This lever carries a 63 A breaker's moving contact and trip parts. Datum: its 2 mm pivot pin, contacts just touching; x toward the supply cables, y off the panel, z across.

It swings 19° open, where a shell rib stops it at (9.8, -10.5), and up to 7° past touch.

- Contact on the pin, z = ±1. Its tail needs a stop at x = 5, y = 8.
- Shell: floor at z = -7.5; from it the boss rises to z = -5.2 and the rib to z = -3.3.
- Pawl: bore 2.55 at (7.5, 8), z = 1.5 to 4.5. If contacts weld, its back edge needs a stop at 136° from x.
- Springs pressing toward +x, ending at x = 8: contact's, 4 mm wide, y = -10; latch's, 2.8 mm, y = -7.7, z = 3.
- Latch rests at y = -5.9, x = 8 to 9.2.
- Return spring, 4 mm wide, presses toward -x at (-0.8, 5.5), z = -5.3.
- A 3 mm trip pin passes at (6, -3.5), turning 10° about the pivot.

Link thrust, 7° past touch: (8.4 N x 18 + 7.6 N x 5.5) / 7.5 = 26 N. Hot, near arcs. 120,000 a year.

Contact, pawl, latch and three springs bear on this lever close together, so one moulding carries all their seats. PPS with 40% glass stays stiff when hot and insulates. Posts and walls stand along the pivot, so they draw without slides.

- **Plate:** 2 mm thick, beside the contact with 0.1 mm between them. A 5.8 mm hub lengthens the bearing to 4 mm and ends 0.1 mm from the shell's boss.
- **Pawl post:** 2.4 mm, for 0.15 mm of play. Its 5 mm base reaches x = 5 and so also stops the contact's tail.
- **Lower wall:** 1.8 mm thick from x = 8. Its front seats the contact and latch springs, its top edge stops the latch, and its back meets the shell's rib.
- **Pawl stop:** a block on the plate at 136°, against which the link can tear a welded contact open.
- **Trip pin:** a 4.8 mm hole leaves about 0.3 mm at either end of the pin's 10° turn.

An angled wall on the other side seats the return spring.

CAD program (CadQuery, mm):

```python
"""Rocker."""

import math

import cadquery as cq

DRAFT = 0.5
FLOOR = 7.5
BOSS_Z = 5.2
PAWL = (7.5, 8)
PAWL_POST = 2.4
PAWL_STOP = 136
TRIP = (6, -3.5)
TRIP_D = (2.4, 3)
TRIP_TURN = 10
LUG = 8
LATCH_STOP = -5.9
RETURN_SEAT = (-0.8, 5.5)
ROCKER_Z = (-3.1, -1.1)
LATCH_Z = (1.3, 4.5)


def turned(point, angle, centre=(0, 0)):
    """The point turned about the origin, then moved to the centre."""
    x, y = point
    c, s = math.cos(math.radians(angle)), math.sin(math.radians(angle))
    return (centre[0] + x * c - y * s, centre[1] + x * s + y * c)


def rod(d, z0, z1, centre=(0, 0)):
    return cq.Workplane("XY", origin=(0, 0, z0)).moveTo(*centre).circle(d / 2).extrude(z1 - z0)


back, face = ROCKER_Z
seat_x, seat_y = RETURN_SEAT
stop = [turned(p, PAWL_STOP, PAWL) for p in ((2.8, 0), (6.2, 0), (6.2, -1.8), (2.8, -1.8))]

# the plate covers the return spring
rocker = (
    cq.Workplane("XY", origin=(0, 0, back))
    .polyline(
        [
            (seat_x - 1.8, -1.5),
            (seat_x - 1.8, seat_y + 3.8),
            *stop[1:],
            (PAWL[0] + 2, PAWL[1]),
            (LUG + 2.6, -3),
            (LUG + 1.6, -7.4),
            (3, -7.4),
        ]
    )
    .close()
    .extrude(face - back)
    .union(rod(5.4, back, face, PAWL))
    .cut(rod(TRIP_D[1] + 1.8, back, face, turned(TRIP, TRIP_TURN / 2)))
)
rocker = (
    rocker.union(rod(5.8, 0.1 - BOSS_Z, face))
    .union(rod(5, face, LATCH_Z[0] - 0.1, PAWL))  # the pawl's post stops the contact's tail
    .union(rod(PAWL_POST, face, LATCH_Z[1] + 0.5, PAWL))
)

# against this stop the link tears a stuck contact open
rocker = rocker.union(
    cq.Workplane("XY", origin=(0, 0, face))
    .polyline(stop)
    .close()
    .extrude(LATCH_Z[1] - face, taper=DRAFT)
)

# seat of the return spring
seat = (
    cq.Sketch()
    .polygon(
        [
            (seat_x - 1.6, 1),
            (seat_x, 1),
            (seat_x, seat_y + 2.5),
            (seat_x + 2, seat_y + 2.5),
            (seat_x + 2, seat_y + 3.6),
            (seat_x - 1.6, seat_y + 3.6),
            (seat_x - 1.6, 1),
        ]
    )
    .circle(5.5 / 2, mode="s")
)
rocker = rocker.union(
    cq.Workplane("XY", origin=(0, 0, back))
    .placeSketch(seat)
    .extrude(0.3 - FLOOR - back, taper=DRAFT)
)

for z in (LATCH_Z[1], -BOSS_Z):  # seat of the contact and latch springs, stop of the latch
    rocker = rocker.union(
        cq.Workplane("XY", origin=(0, 0, back))
        .moveTo(LUG + 0.9, (LATCH_STOP - 12.5) / 2)
        .rect(1.8, LATCH_STOP + 12.5)
        .extrude(z - back, taper=DRAFT)
    )

rocker = rocker.cut(rod(2.1, -FLOOR, 0))

result = rocker
```
